- Job: a straight link in a walking model's legs. Two work side by side as one lower link. The same piece also serves as a cross member in the model's rear body.
- Datum: the axis of the first pin. As a link it takes parallel pins at 0, 16, 32 and 80 mm. As a cross member it takes pins at other multiples of 8 mm up to 80, in various patterns.
- Pins: shanks 4.8 to 4.98 mm, with a collar 5.5 mm across and 1.5 mm wide, half of it in each of two neighbours. Beads at the pin's tip must spring out at the far face.
- Neighbours lie on an 8 mm grid, beside it and on both faces, and some must swing past.
- Load: 7.4 N at the 80 mm pin, with the pair supported at 32 mm: 180 N mm of bending in each.
- Indoors, dry. 12 a year; mass counts.

Two uses with different pin patterns are best served by one piece with a hole at every 8 mm, eleven in all. At twelve a year, no mould pays, so it is printed in resin.

It is 7.4 mm wide and 7.8 mm thick, which leaves a gap to neighbours on the 8 mm grid. The ends are round about the last holes, so that it can swing. Each 4.9 mm hole has a 5.8 mm recess at both faces, 0.7 mm deep, with a sloping floor below it. The recess takes half a collar at one end and lets the pin's beads spring out at the other.

To save mass, hourglass pockets 3.4 mm deep core both faces between the holes. They leave a 1 mm web between 0.9 mm side walls. That I-section has a modulus of about 44 mm³, and a section through a hole about 48, so 180 N mm gives 4 MPa, which is little for the resin.

The part in build123d (millimetres):

```python
"""Beam 11."""

import functools
import math
from collections import namedtuple
from build123d import *

PITCH = 8
BEAM_W, BEAM_T = 7.4, 7.8
GAP = 0.1  # each piece stays this far inside its module
HOLE = 4.9
RECESS, RECESS_DEPTH, LEAD_IN = 5.8, 0.7, 0.3  # the recess has a sloping floor, which leads a pin in
CATCH = 3.0  # from the middle of a side hole to the wall behind which a pin's beads spring out
POCKET_W, POCKET_RING, POCKET_DEPTH = 5.6, 3.4, 3.4
AXLE = 4.8
AXLE_ARM = 1.8
AXLE_GRIP, CROSS_FLARE = 0.08, 0.3
CROSS_GRIP = {"cross": AXLE_GRIP, "gear cross": AXLE_GRIP, "light cross": 0.05}  # thin rings bear less
X, Y, Z = Vector(1, 0, 0), Vector(0, 1, 0), Vector(0, 0, 1)


def heading(degrees, first=X, second=Y):
    return first * math.cos(math.radians(degrees)) + second * math.sin(math.radians(degrees))


Bore = namedtuple("Bore", "kind plane")


def hole(kind, x, y, z=0, mouth=Z, across=None):
    across = across or (X if abs(mouth.Z) > 0.9 else Z)
    return Bore(kind, Plane((x * PITCH, y * PITCH, z * PITCH), x_dir=across, z_dir=mouth))


def cross_section(grow):
    with BuildSketch() as section:
        Rectangle(2 * AXLE, AXLE_ARM + grow)
        Rectangle(AXLE_ARM + grow, 2 * AXLE)
        Circle((AXLE + grow) / 2, mode=Mode.INTERSECT)
    return section.sketch


@functools.cache
def hole_shape(kind):
    floor = BEAM_T / 2 - RECESS_DEPTH
    mouth = [(HOLE / 2, floor - LEAD_IN), (RECESS / 2, floor), (RECESS / 2, PITCH / 2), (0, PITCH / 2)]
    far_end = {"pin": [(r, -z) for r, z in mouth[::-1]], "side": [(0, -CATCH - GAP), (HOLE / 2, -CATCH - GAP)]}
    with BuildPart() as tool:
        if kind in far_end:
            with BuildSketch(Plane.XZ):
                Polygon(*far_end[kind], *mouth, align=None)
            revolve(axis=Axis.Z)
        elif kind == "socket":
            extrude(cross_section(-AXLE_GRIP).moved(Pos(0, 0, -PITCH / 2)), amount=PITCH)
        else:
            extrude(cross_section(-CROSS_GRIP[kind]), amount=PITCH / 2, both=True)
        for side in (-1, 1) if kind == "gear cross" else ():
            throat, mouth = cross_section(-2 * GAP), cross_section(2 * CROSS_FLARE)
            loft([throat.moved(Pos(0, 0, side * (PITCH / 2 - 2 * CROSS_FLARE))).face(), mouth.moved(Pos(0, 0, side * PITCH / 2)).face()], ruled=True)
    return tool.part.solid()


def bores(holes):
    return [hole_shape(h.kind).moved(h.plane.location) for h in holes]


@functools.cache
def web_pocket():
    """The hourglass that cores a beam between two holes."""
    with BuildPart() as tool:
        with BuildSketch():
            Rectangle(PITCH, POCKET_W)
            with GridLocations(PITCH, 0, 2, 1):
                Circle(POCKET_RING, mode=Mode.SUBTRACT)
        extrude(amount=POCKET_DEPTH, both=True)
    return tool.part.solid()


def pockets(points):
    """Pockets on both faces between neighbouring holes; none just after a square corner."""
    found, last = [], None
    for a, b in zip(points, points[1:]):
        step = Vector(b) - Vector(a)
        if abs(step.length - 1) < 0.01 and not (last and abs(step.dot(last)) < 0.01):
            middle = (Vector(a) + Vector(b)) * PITCH / 2
            found += [web_pocket().moved(Plane(middle + Z * side * BEAM_T / 2, x_dir=step, z_dir=Z).location) for side in (1, -1)]
        last = step
    return found


def run(start, degrees, steps):
    return [(start[0] + k * math.cos(math.radians(degrees)), start[1] + k * math.sin(math.radians(degrees))) for k in steps]


def straight(count):
    return run((0, 0), 0, range(count))


def beam_holes(points, crosses=()):
    """Pin holes at the points; the ends named (0, -1) take axles."""
    holes = [hole("pin", *p) for p in points]
    for end in crosses:
        holes[end] = hole("cross", *points[end], across=Vector(points[end]) - Vector(points[1 if end == 0 else -2]))
    return holes


points = straight(11)
crosses = ()
slot = None

steps = [(Vector(b) - Vector(a)).normalized() for a, b in zip(points, points[1:])]
corners = [points[0], *(p for p, a, b in zip(points[1:], steps, steps[1:]) if a.dot(b) < 0.999), points[-1]]
cuts = bores(beam_holes(points, crosses)) + pockets(points)
with BuildPart() as part:
    with BuildSketch():
        for a, b in zip(corners, corners[1:]):
            SlotCenterPoint((Vector(a) + Vector(b)) * PITCH / 2, Vector(b) * PITCH, BEAM_W)
        if slot:
            SlotCenterPoint(Vector(slot) * PITCH, Vector(slot) * PITCH + heading(45) * 4, HOLE, mode=Mode.SUBTRACT)
    extrude(amount=BEAM_T / 2, both=True)
    add(cuts, mode=Mode.SUBTRACT)

result = part.part
```
